A trunking plug is a polycarbonate block with eight chambers, each holding a loose contact. The chambers are open at both ends. Needed: 20,000 lids a year, two per block, that keep the contacts in and let the rail's pins through. Depths are from the block's end face.
- End face: two tongues 10.6 × 40 mm, 26 mm between centres, bridged at the top by a key 3 mm thick
- Chambers: 8.6 × 7.7 mm at the face, four per tongue at 10 mm pitch; 1 mm side walls
- Contacts end 2.7 mm inside the face
- Pins: 4 mm, tapering to 3 mm at the tip, on the chambers' axes
- The plug enters a rail slot that has narrowed to 10.9 × 40.3 mm here; the next obstacle is 2 mm ahead of the face
- Parting the joint drags the contacts outward, 150 N in all at most
- 400 V between neighbours, 4 kV impulse; a 12 mm test finger must not touch a contact

The lid must become one with a polycarbonate block, so I mould it in the same flame-retardant polycarbonate and weld it on by ultrasound. Four ridges, 0.5 mm wide and 0.4 mm high, melt into the tongues' side walls. Each is 32.7 mm long, so the weld carries 150 / (4 × 32.7) = 1.1 N/mm when the joint is parted.

I don't rely on the weld for insulation. A plug on the lid enters each chamber by 2.3 mm with 0.1 mm of play. Even along an unfused seam, the path from one chamber to the next is then 2.3 + 2.3 + 2.3 = 6.9 mm. The contacts keep 0.4 mm of float behind the plugs.

The plate follows the tongues' outline and is 1.5 mm thick, which leaves 0.5 mm to the obstacle ahead. A 1 mm chamfer round its front edge leads the tongues into the rail.

Each pin passes a 4.6 mm hole, far too small for a finger. A 90° funnel, 6.6 mm wide, catches the 3 mm tip if it arrives off centre.

The model, in FreeCAD:

```python
"""Block cap. It keeps the contacts in. A plug enters each chamber, which makes 7 of creepage along the seam even where that isn't fused.
X points out of the block. The block's end face lies at x = 40.5, and the middle between the tongues at y = -1.5."""

from math import radians, tan

import FreeCAD as App
import Part
from FreeCAD import Vector

DRAFT, ROOT_R = 0.5, 0.4  # of all mouldings
POLES_Y, COLUMN_PITCH, POLE_PITCH = -1.5, 26, 10
COLUMNS = [(POLES_Y + side * COLUMN_PITCH / 2, 0) for side in (-1, 1)]
POLES = [(y, (1.5 - row) * POLE_PITCH) for y, _ in COLUMNS for row in range(4)]
BLOCK_FLANGE_X = 1.4
TONGUE_L = 40.5
TONGUE_W = 11.3
TONGUE_H = 40.7
TONGUE_R = 2
KEY_T = 3.7
CHAMBER_W, CHAMBER_H, ENTRY_D, FUNNEL_D = 7.9, 7, 4.6, 6.6
CAP_T, CAP_LEAD, CAP_PLUG_L, CAP_PLAY, RIDGE_W, RIDGE_H = 1.5, 1, 2.3, 0.1, 0.5, 0.4
SLOPE = tan(radians(DRAFT))


def plug_section(margin=0):
    """Two tongues and the key that bridges them at the top: it butts on a rail that is rolled over or turned end over end."""
    outer = (COLUMN_PITCH + TONGUE_W) / 2 + margin
    inner = (COLUMN_PITCH - TONGUE_W) / 2 - margin
    top = TONGUE_H / 2 + margin
    key = TONGUE_H / 2 - KEY_T - margin
    outline = [
        (-outer, -top), (-inner, -top), (-inner, key), (inner, key),
        (inner, -top), (outer, -top), (outer, top), (-outer, top),
    ]
    points = [Vector(TONGUE_L, POLES_Y + y, z) for y, z in outline]
    return Part.Face(Part.makePolygon(points + points[:1]))


def rounded_rectangle(width, height, radius, z):
    """Wire parallel to XY, centred on the Z axis."""
    x, y = width / 2 - radius, height / 2 - radius
    corners = [(x, y, 0), (-x, y, 90), (-x, -y, 180), (x, -y, 270)]
    arcs = [Part.makeCircle(radius, Vector(cx, cy, z), Vector(0, 0, 1), a, a + 90) for cx, cy, a in corners]
    edges = []
    for i, arc in enumerate(arcs):
        edges += [Part.makeLine(arcs[i - 1].Vertexes[-1].Point, arc.Vertexes[0].Point), arc]
    return Part.Wire(edges)


# Plate
cap = plug_section((BLOCK_FLANGE_X - TONGUE_L) * SLOPE).extrude(Vector(CAP_T, 0, 0))
cap = cap.makeFillet(TONGUE_R, [e for e in cap.Edges if e.BoundBox.XLength > CAP_T / 2])
cap = cap.makeChamfer(CAP_LEAD, [e for e in cap.Edges if e.BoundBox.XMin > TONGUE_L + CAP_T / 2])

# Plugs, which narrow towards their tips
growth = 2 * (TONGUE_L * SLOPE - CAP_PLAY)
width, height, inset = CHAMBER_W + growth, CHAMBER_H + growth, CAP_PLUG_L * SLOPE
plug = Part.makeLoft([
    rounded_rectangle(width - 2 * inset, height - 2 * inset, 2 * ROOT_R - inset, -CAP_PLUG_L),
    rounded_rectangle(width, height, 2 * ROOT_R, 0),
], True, True)
# X to Y, Y to Z, Z to X
plug.Placement = App.Placement(Vector(TONGUE_L, 0, 0), App.Rotation(Vector(1, 1, 1), 120))
cap = cap.multiFuse([plug.translated(Vector(0, y, z)) for y, z in POLES]).removeSplitter()

# Entries with 90 degree funnels
funnel_l = (FUNNEL_D - ENTRY_D) / 2
holes = []
for y, z in POLES:
    holes.append(Part.makeCylinder(ENTRY_D / 2, CAP_T + CAP_PLUG_L, Vector(TONGUE_L - CAP_PLUG_L, y, z), Vector(1, 0, 0)))
    holes.append(Part.makeCone(ENTRY_D / 2, FUNNEL_D / 2, funnel_l, Vector(TONGUE_L + CAP_T - funnel_l, y, z), Vector(1, 0, 0)))
cap = cap.cut(holes)

# energy directors, which melt into the tongues' side walls
ridge_l = TONGUE_H - 4 * TONGUE_R
ridge = Part.Face(Part.makePolygon([
    Vector(0, -RIDGE_W / 2, 0),
    Vector(0, RIDGE_W / 2, 0),
    Vector(-RIDGE_H, 0, 0),
    Vector(0, -RIDGE_W / 2, 0),
])).extrude(Vector(0, 0, ridge_l))
ridges = [
    ridge.translated(Vector(TONGUE_L, y + side * (TONGUE_W + CHAMBER_W) / 4, -ridge_l / 2))
    for y, _ in COLUMNS
    for side in (-1, 1)
]
cap = cap.multiFuse(ridges).removeSplitter()

result = cap
Part.show(result)
```
